Design the lever that a modeller hooks his pushrod to. It fits a servo's output shaft, and the rod may leave toward any side. Heights are from the top of the servo's case.

The shaft ends at 3.8 in a 25-tooth spline that starts at 0, 5.9 mm over the teeth and 5.4 at the roots, with a gate mark up to 0.3 high inside a 4.4 mm circle on its end. A 2.6 x 8 screw, head 5.6 across and 1.4 high, threads into the shaft and should end up sunk. A cap on the case, 3 mm across and 1.0 high, stands 7.2 mm from the axis.

Rods have 0.9 mm wire ends. The main link radius is 11.5 mm, with two shorter choices. At stall the rod pulls 26 N there. The horn must go on and off by hand without slack. 200,000 a year go out with the servos.

Four arms at right angles serve all sides. Each has 1 mm holes at 6.5, 9 and 11.5 mm and ends at 13.3 mm.

I choose unfilled PA6, moulded in one piece: it is tough in a knock and gives enough to push over a spline. The arms are 1.7 mm thick and widen by 10° a side toward the hub. With 26 N at the outer hole the bending stress near the hub is roughly 20 MPa.

The hub, 7.7 mm across, starts 0.9 mm above the case and passes the cap at the side. The arms start at 4.0 mm, so they sweep 3 mm over it.

The splined socket is 0.02 mm tight on the diameter, with a tapered mouth to find the teeth. A recess in its roof clears the gate mark, so the horn seats on the shaft's rim. The screw sits in a well with a raised rim that stands above the head.

CAD program (build123d, mm):

```python
"""Horn. The origin lies on the axis in the hub's lower end, 0.9 above the top of the case.

HORN_Z, ARM_Z, WELL_FLOOR, RIM_TOP and SPLINE_TOP count from the servo's underside, 29.2 below the top of the case.
"""

import math
from build123d import *

DRAFT = 0.55
LEAD_IN = 0.2
TIGHT = 0.02
GAP = 0.05
GATE_MARK_H = 0.35
SPLINE_TEETH, SPLINE_D, SPLINE_ROOT_D, SPLINE_TOP = 25, 5.9, 5.4, 33  # the 25T radio-control spline
HORN_Z = 30.1
HUB_D = 7.7
ARM_Z, ARM_T, ARM_REACH, ARM_TIP_R, ARM_TAPER, ARM_BLEND_R = 33.2, 1.7, 13.3, 1.7, 10, 2
RIM_D, RIM_TOP, WELL_D, WELL_FLOOR_D, WELL_FLOOR = 8, 35.5, 7, 6.4, 34
ARM_EDGE_R, RIM_EDGE_R, ROOT_R = 0.3, 0.18, 0.25
LINK_HOLES, LINK_HOLE_D = (6.5, 9, 11.5), 1
HORN_CLEAR_D = 2.8
GATE_ROOM_D = 4.4
UP = (Align.CENTER, Align.CENTER, Align.MIN)


def level(z):
    return Plane.XY.offset(z)


def polar(radius, degrees):
    return radius * math.cos(math.radians(degrees)), radius * math.sin(math.radians(degrees))


def top_edges(shape):
    return shape.edges().group_by(Axis.Z)[-1]


def bottom_edges(shape):
    return shape.edges().group_by(Axis.Z)[0]


def round_boss(x, d, z0, z1, edge_r, angle=DRAFT):
    """A drafted boss on the centre line, d at its root z0, rounded at its free end z1."""
    height = abs(z1 - z0)
    with BuildPart() as boss:
        with Locations(Location((x, 0, z0), (0 if z1 > z0 else 180, 0, 0))):
            Cone(d / 2, d / 2 - height * math.tan(math.radians(angle)), height, align=UP)
        fillet(top_edges(boss) if z1 > z0 else bottom_edges(boss), edge_r)
    return boss.part


def spline(z, play=0.0, turn=0.0):
    """The serration of output shaft and horn."""
    step = 360 / SPLINE_TEETH
    tooth = [(SPLINE_ROOT_D, -0.38), (SPLINE_D, -0.14), (SPLINE_D, 0.14), (SPLINE_ROOT_D, 0.38)]
    with BuildSketch(level(z)) as plan:
        Polygon([polar(d / 2 + play, turn + (k + part) * step) for k in range(SPLINE_TEETH) for d, part in tooth], align=None)
    return plan.sketch


arm_z, arm_top, rim_top = ARM_Z - HORN_Z, ARM_Z + ARM_T - HORN_Z, RIM_TOP - HORN_Z
tip_x, socket = ARM_REACH - ARM_TIP_R, SPLINE_TOP - HORN_Z
touch_x, touch_y = polar(ARM_TIP_R, 90 - ARM_TAPER)
root_y = touch_y + (tip_x + touch_x) * math.tan(math.radians(ARM_TAPER))
with BuildPart() as horn:
    with BuildSketch(level(arm_z)) as arms:
        with PolarLocations(0, 4):
            Polygon((0, -root_y), (tip_x + touch_x, -touch_y), (tip_x + touch_x, touch_y), (0, root_y), align=None)
        with PolarLocations(tip_x, 4):
            Circle(ARM_TIP_R)
        fillet(arms.vertices().sort_by_distance((0, 0, 0))[:4], ARM_BLEND_R)
    extrude(amount=ARM_T)
    fillet(top_edges(horn) + bottom_edges(horn), ARM_EDGE_R)
    add(round_boss(0, HUB_D, arm_z, 0, LEAD_IN))
    # Screw well with its raised rim
    with Locations((0, 0, arm_top)):
        Cylinder(RIM_D / 2, rim_top - arm_top, align=UP)
    with Locations((0, 0, WELL_FLOOR - HORN_Z)):
        Cone(WELL_FLOOR_D / 2, WELL_D / 2, RIM_TOP - WELL_FLOOR, align=UP, mode=Mode.SUBTRACT)
    fillet(top_edges(horn), RIM_EDGE_R)
    roots = [e for e in horn.edges().filter_by(GeomType.CIRCLE) if e.is_closed and arm_z - 0.01 < e.arc_center.Z < arm_top + 0.01]
    fillet(roots, ROOT_R)
    # Splined socket, a push fit, with its lead-in, and room in its roof for the shaft's gate mark
    Cylinder(GATE_ROOM_D / 2, socket + GATE_MARK_H + GAP, align=UP, mode=Mode.SUBTRACT)
    extrude(spline(0, -TIGHT / 2), socket, mode=Mode.SUBTRACT)
    Cone(SPLINE_D / 2 + 0.1, SPLINE_ROOT_D / 2 - 0.05, 0.4, align=UP, mode=Mode.SUBTRACT)
    Cylinder(HORN_CLEAR_D / 2, rim_top, align=UP, mode=Mode.SUBTRACT)
    for radius in LINK_HOLES:
        with PolarLocations(radius, 4):
            Cylinder(LINK_HOLE_D / 2, rim_top, align=UP, mode=Mode.SUBTRACT)

result = horn.part
```
